The mop pad of a floor robot hangs under a ring with 120 internal teeth, module 1.25, 20 degrees, shift 0.35. Your part drives that ring, ten times slower than itself, from a shaft 67.25 mm from the ring's centre.

Take the floor as zero. At rest the ring's teeth reach from 10.6 to 18.5 mm, above a flange. The ring floats 2 mm up and 2.5 mm down, can shift 0.4 mm sideways off its centre, and must stay driven throughout. The shaft comes from above, out of a bush that ends at 21 mm. Its knurled end is 2.7 mm across and reaches down to 13.3 mm. Your part turns in a pocket of the chassis, 20.2 mm across at its floor, which lies at 12.8 mm. A clutch limits the torque on the shaft to about 28 mN m. Splashes, lint and some grit will get in. Make it for 200,000 robots a year, one in each.

Ten to one against 120 teeth makes 12 teeth, shifted by 0.35 to avoid weak roots. The height follows from the float. From 13.3 to 20.7 mm it is 7.4 mm tall: 0.3 mm under the bush, 0.5 mm over the pocket's floor, and 0.7 mm over the ring's flange at its highest. With the ring at its lowest, 2.7 mm of tooth still meshes. There the clutch's limit gives 28 / 7.5 = 3.7 N, only about 3 MPa in the tooth, so wear matters more than strength. Roots 1.5 modules deep leave 0.4 mm over the ring's teeth when it is shifted fully into mesh; shifted fully out, the teeth still overlap by 1.85 mm.

Acetal copes with water and poor greasing, and injection moulding gives the teeth directly. A solid gear this thick would sink and distort, so I core a ring-shaped groove between hub and teeth. It leaves walls of 1.4 to 1.9 mm and a 1.8 mm web at one end. The bore is 0.03 mm under the shaft and grips the knurl over 6.8 mm, between a 0.3 mm lead-in at each end.

The model, in OpenSCAD:

```openscad
// Ring pinion, drawn upside down: z = 0 is its upper end, 20.7 mm over the floor, and the groove opens downward in the robot.

$fn = 96;

GRIP = 0.03;
SHAFT_D = 3;
SHANK_D = 2.7;
RING_MODULE = 1.25;
PRESSURE_ANGLE = 20;
SHIFT = 0.35;
BACKLASH = 0.1;
RING_PINION_TEETH = 12;
RING_PINION_H = 7.4;
CROWN_T = 1.8;

eps = 0.01;

hub = SHAFT_D;
rim = RING_MODULE * RING_PINION_TEETH / 2 - 2.8;

function polar(radius, angle) = radius * [cos(angle), sin(angle)];

// The involute function, in degrees.
function involute(angle) = tan(angle) * 180 / PI - angle;

// Points of the arc from a through b to c, less than half a turn.
function arc(a, b, c, steps = 8) =
    let (
        u = b - a,
        v = c - a,
        centre = a + [v.y * (u * u) - u.y * (v * v), u.x * (v * v) - v.x * (u * u)] / (2 * cross(u, v)),
        from = atan2(a.y - centre.y, a.x - centre.x),
        to = atan2(c.y - centre.y, c.x - centre.x),
        sweep = (to - from + 540) % 360 - 180
    )
    [for (i = [0:steps]) centre + polar(norm(a - centre), from + sweep * i / steps)];

// A through hole with a lead-in at each mouth.
module bore(d, bottom, top, lead = 0.3) {
    rotate_extrude()
        polygon([
            [0, bottom - eps], [d / 2 + lead, bottom - eps], [d / 2 + lead, bottom],
            [d / 2, bottom + lead], [d / 2, top - lead],
            [d / 2 + lead, top], [d / 2 + lead, top + eps], [0, top + eps]
        ]);
}

// Involute spur teeth, the first on +x.
module gear_outline(teeth, module_size, shift = 0, addendum = 1, dedendum = 1.25, thinning = BACKLASH) {
    pitch = module_size * teeth / 2;
    base = pitch * cos(PRESSURE_ANGLE);
    tip = pitch + (addendum + shift) * module_size;
    root = pitch - (dedendum - shift) * module_size;
    start = max(base, root);
    middle = 0.6 * start + 0.4 * tip;

    function flank(radius, side, tooth) =
        let (
            roll = acos(min(base / radius, 1)),
            half = (90 + (2 * shift * tan(PRESSURE_ANGLE) - thinning) * 180 / PI) / teeth
                + involute(PRESSURE_ANGLE) - involute(roll)
        )
        polar(radius, tooth * 360 / teeth + side * half);

    polygon([
        for (k = [0:teeth - 1])
            each concat(
                arc(flank(start, -1, k), flank(middle, -1, k), flank(tip, -1, k)),
                [polar(tip, k * 360 / teeth)],
                arc(flank(tip, 1, k), flank(middle, 1, k), flank(start, 1, k)),
                arc(flank(root, 1, k), polar(root, (k + 0.5) * 360 / teeth), flank(root, -1, k + 1))
            )
    ]);
}

difference() {
    linear_extrude(RING_PINION_H)
        gear_outline(RING_PINION_TEETH, RING_MODULE, SHIFT, 1, 1.5);

    // Groove between hub and rim
    rotate_extrude()
        polygon([
            [hub, RING_PINION_H + eps], [hub, RING_PINION_H],
            [hub + 0.2, CROWN_T], [rim - 0.2, CROWN_T],
            [rim, RING_PINION_H], [rim, RING_PINION_H + eps]
        ]);

    bore(SHANK_D - GRIP, 0, RING_PINION_H);
}
```
